Far half of the shell round a robot's hand-roll motor; it also forms one of the wrist's two pivots. Datum: wrist centre; pitch axis along y, far side +y, hand toward +z.
- Motor: x -35.3 to 11.3, y ±14.3, z ±17; M2.5 threads in its far flank at x = -28, z = ±6.
- Forearm: cheek faces at y = ±19.6, recess of radius 43.1. Its bearing, 15 x 24 x 5 mm, lies at y = 20 to 25; the other pivot bearing is 52 mm away.
- A wire lead with a 12 x 6.5 x 4.3 mm plug enters along the pitch axis and runs to the motor's back at x = -16. There a channel 8 mm wide and 6.4 mm deep crosses the back, open at both flanks.
- A second lead passes a Ø5 slit sleeve at (x, y) = (18.5, 4.5), then coils round the z axis within radius 20.3, under the hand's plate at z = 19. The plate's underside has a trough for the coil, 4 mm deep, from radius 10.25 to 20.3.
- Near half meets at y = 0, with M2.5 threads at (x, z) = (30, 6), (22, -24), (-16, -30).
- Swing ±90°, moment 0.5 N m in any direction. 100 a year.

The motor's far corner sweeps a radius of √(35.3² + 17²) = 39 mm. A disc of 42.5 mm radius leaves about 3 mm of wall there and turns freely in the forearm's recess. It is cut flat at z = 18.5, just under the hand's plate.

Printed PA12 lets the shell, pivot and wire ways be one piece. The pivot is a hollow stub, Ø15.06 for a press fit in the bearing and bored Ø11 for the lead and its plug. Its 2 mm wall is ample, since a sideways moment adds only 500 / 52 = 10 N. The seat is milled after printing, because a printed surface is too rough for a bearing. A Ø17.5 shoulder sets the inner ring 1 mm off the disc.

A 9 mm wide groove leads the wires from the stub to the motor's back. A shallow round recess in the flat, together with the trough in the hand's plate, gives the second lead room to coil, and a keyhole below it grips the sleeve.

CAD program (CadQuery, mm):

```python
"""Wrist far."""

import math
import cadquery as cq

J7_Z = 19
WALL = 2.5
PLAY = 0.2
LEAD_IN = 0.4
BOSS_D, SPIGOT_D, SPIGOT_H, SHELL_SEAT = 8.5, 5.6, 1.5, 4.5  # M2.5 joints of the halves
CLEAR = {2: 2.4, 2.5: 2.9, 3: 3.4}  # clearance holes, ISO 273 medium
SINK = {2: 4.2, 2.5: 5.2}
FAR = 60  # a cut this long leaves any link
LEAD_WAY = 5
SLEEVE_BORE = 3
SLEEVE_L = 5
SLEEVE_HOLE = 4.8
CLAMP_W = 9
CLAMP_FACE = 3.5


class SMALL:  # Dynamixel XM430
    w, l, d = 28.5, 46.5, 34
    nose, corner, horn_h = 11.25, 3.5, 2
    side_x, side_gap = (-4, -28), 12


CASE_EDGE = 1
SMALL_Y = SMALL.d / 2 + SMALL.horn_h


class B6802:
    bore, w = 15, 5


STUB_PRESS = 0.06
WRIST_R, WRIST_Y, WRIST_FLAT, WRIST_EDGE, WRIST_CORNER = 42.5, SMALL_Y, 18.5, 7, 3.5
WRIST_BOSSES = [(30, 6), (22, -24), (-16, -30)]
AXLE_Y, AXLE_BORE, WRIST_GROOVE, WRIST_CLAMP = 20, 11, (-11, -12, 9, 3.4), (18.5, 4.5, 6.5)
ADAPTER_PILOT = 43
TROUGH_R = (10.25, 20.3)
NEAR_SIDE, FAR_SIDE = -1, 1


def side_plane(y):
    """A sketch on it reads (x, z); it extrudes toward the near side."""
    return cq.Workplane("XZ", origin=(0, y, 0))


def rods(spots, d, y0, y1):
    """Round bars along y, through the (x, z) spots."""
    return side_plane(y0).pushPoints(spots).circle(d / 2).extrude(y0 - y1)


def block(x, y, z):
    """A box between the limits given for each axis."""
    size = [abs(b - a) for a, b in (x, y, z)]
    return cq.Workplane("XY").box(*size, centered=False).translate((min(x), min(y), min(z)))


def counterbores(spots, y, d, grip):
    """Holes for screws of size d that go in at y, toward the far side, through grip mm of plastic."""
    holes = rods(spots, CLEAR[d], y, y + grip + 1)
    return holes.union(rods(spots, SINK[d], y + grip, y + grip + FAR / 2))


def clamp_boss(clamp, reach=FAR / 2):
    """A block round this sleeve, which reaches out to the wall."""
    x, y, z = clamp
    return block((x - CLAMP_W / 2, x + CLAMP_W / 2), (y - CLAMP_FACE, y + reach), (z, z + SLEEVE_L))


def keyhole(clamp):
    """The seat of this sleeve, with a slit through which the wires are laid in."""
    x, y, z = clamp
    seat = cq.Workplane("XY", origin=clamp).circle(SLEEVE_HOLE / 2).extrude(SLEEVE_L)
    return seat.union(block((x - SLEEVE_BORE / 2, x + SLEEVE_BORE / 2), (y - LEAD_WAY, y), (z, z + SLEEVE_L)))


def servo_block(s, play=0):
    return (
        cq.Workplane("XY", origin=(s.nose - s.l / 2, 0, play - s.horn_h))
        .rect(s.l + 2 * play, s.w + 2 * play)
        .extrude(-s.d - 2 * play)
        .edges("|Z")
        .chamfer(s.corner)
        .faces("|Z")
        .edges()
        .chamfer(CASE_EDGE)
    )


WRIST_MOUNTS = [(SMALL.side_x[1], J7_Z - SMALL.horn_h - SMALL.d / 2 + k * SMALL.side_gap / 2) for k in (-1, 1)]
WRIST_GRIP = 2  # under an M2.5 x 5


def wrist_disc(inset, z):
    """A disc from z up to the wrist's flat, inset from a circle of ADAPTER_PILOT and from the wrist's sides."""
    y = WRIST_Y - inset
    disc = cq.Workplane("XY", origin=(0, 0, z)).circle(ADAPTER_PILOT / 2 - inset).extrude(WRIST_FLAT - z)
    return disc.intersect(block((-FAR / 2, FAR / 2), (-y, y), (z - 1, WRIST_FLAT + 1)))


def wrist_shell():
    w, face, rear = SMALL.w / 2, J7_Z - SMALL.horn_h, J7_Z - SMALL.horn_h - SMALL.d
    room = rods([(0, 0)], 2 * (WRIST_R - WALL), WALL - WRIST_Y, WRIST_Y - WALL)
    room = room.edges("%CIRCLE").fillet(WRIST_EDGE - WALL)
    for side in (NEAR_SIDE, FAR_SIDE):  # thicker walls along the servo's flanks
        room = room.cut(block((-FAR, SMALL.nose + WALL), (side * w, side * FAR), (rear - WALL, FAR)))
    room = (
        room.cut(block((-FAR, FAR), (-FAR, FAR), (WRIST_FLAT - WALL, FAR)))
        .cut(block((-5, SMALL.nose + WALL), (-FAR, FAR), (rear - WALL, 0)))
        .cut(block((-FAR, -25), (-FAR, FAR), (rear - WALL, 0)))
        .cut(rods(WRIST_BOSSES, BOSS_D, -FAR, FAR))
        .cut(clamp_boss(WRIST_CLAMP))
    )

    shell = rods([(0, 0)], 2 * WRIST_R, -WRIST_Y, WRIST_Y).edges("%CIRCLE").fillet(WRIST_EDGE)
    shell = shell.cut(block((-FAR, FAR), (-FAR, FAR), (WRIST_FLAT, FAR)))
    shell = shell.faces(">Z").edges().fillet(WRIST_CORNER)
    x, y, z = WRIST_CLAMP
    return (
        shell.cut(room)
        .union(wrist_disc(0, face - 2))
        # no play toward the face that the servo is screwed to
        .cut(servo_block(SMALL, PLAY).translate((0, -PLAY, J7_Z)))
        # with the trough in the hand's plate, the chamber of the lead's coil
        .cut(wrist_disc(ADAPTER_PILOT / 2 - TROUGH_R[1], face))
        .cut(block((x - LEAD_WAY / 2, x + LEAD_WAY / 2), (y + LEAD_WAY / 2, y - CLAMP_W), (z + SLEEVE_L, face)))
    )


def far_half(shell, bosses):
    """The far half of a shell, with spigots and screw seats."""
    piece = shell.cut(block((-FAR, FAR), (-FAR, 0), (-FAR, FAR)))
    for x, z in bosses:
        spigot = cq.Solid.makeCone(
            SPIGOT_D / 2, SPIGOT_D / 2 - PLAY, SPIGOT_H, cq.Vector(x, 0, z), cq.Vector(0, -1, 0)
        )
        piece = piece.union(cq.Workplane(obj=spigot))
    return piece.cut(counterbores(bosses, -SPIGOT_H, 2.5, SHELL_SEAT + SPIGOT_H))


x, z, w, depth = WRIST_GROOVE
stub = rods([(0, 0)], B6802.bore + STUB_PRESS, AXLE_Y, AXLE_Y + B6802.w).faces(">Y").edges().chamfer(LEAD_IN)

# the lead's groove from the axle to the socket
groove = (
    side_plane(SMALL.w / 2 - 1)
    .center(x / 2, z / 2)
    .slot2D(math.hypot(x, z) + w, w, math.degrees(math.atan2(z, x)))
    .extrude(-1 - depth)
)
socket_end = side_plane(SMALL.w / 2 - 1).center(x - w / 4, z - 1).slot2D(w / 2 + w, w).extrude(-1 - depth)

result = (
    far_half(wrist_shell(), WRIST_BOSSES)
    .union(rods([(0, 0)], B6802.bore + 2.5, WRIST_Y, AXLE_Y))
    .union(stub)
    .cut(rods([(0, 0)], AXLE_BORE, SMALL.w / 2, FAR))
    .cut(groove.union(socket_end))
    .cut(keyhole(WRIST_CLAMP))
    .cut(counterbores(WRIST_MOUNTS, SMALL.w / 2, 2.5, WRIST_GRIP))
)
```
